When a child's walking trainer rolls over its toes, this part meets the floor. It is carried under a thin toe plate, 62 mm wide, whose tip is 114 mm ahead of the ankle with corners of 24 mm radius, and whose underside is 6.42 mm above the floor when the foot is flat. The main sole ends 80 mm ahead of the ankle and must carry the flat foot alone; the toe plate can be set up to 20 mm further forward. Push-off presses with up to 379 N on clinic floors. Sixty are wanted yearly.

The tread has to grip as soon as the heel lifts but stay unloaded before that. At 6 mm thick it ends 0.42 mm above the floor, so the main sole stands first and the toe follows after a small roll.

It takes the toe plate's full width of 62 mm and its 24 mm front corners, so no metal edge can touch the floor at the tip. It ends 87 mm ahead of the ankle, which leaves 7 mm to the main sole at the shortest setting. Setting the toe forward only widens that gap.

The area is about 1,430 mm², so 379 N presses it with 0.27 MPa, which is mild for rubber. The shape is flat with one outline, so it is cut from 6 mm sheet and needs no mould. It is glued on, because screw heads in a tread would wear through and slip.

The part in CadQuery (millimetres):

```python
"""Toe tread."""

import cadquery as cq

RUBBER = 3
FOOT_FRONT = -80
TOE_TIP = -114
TOE_W = 62

rear = FOOT_FRONT - 7

tread = (
    cq.Workplane("XY")
    .center(0, (TOE_TIP + rear) / 2)
    .rect(TOE_W, rear - TOE_TIP)
    .extrude(2 * RUBBER)
    .edges("|Z and <Y")
    .fillet(24)
    .edges("|Z and >Y")
    .fillet(2)
)

result = tread
```
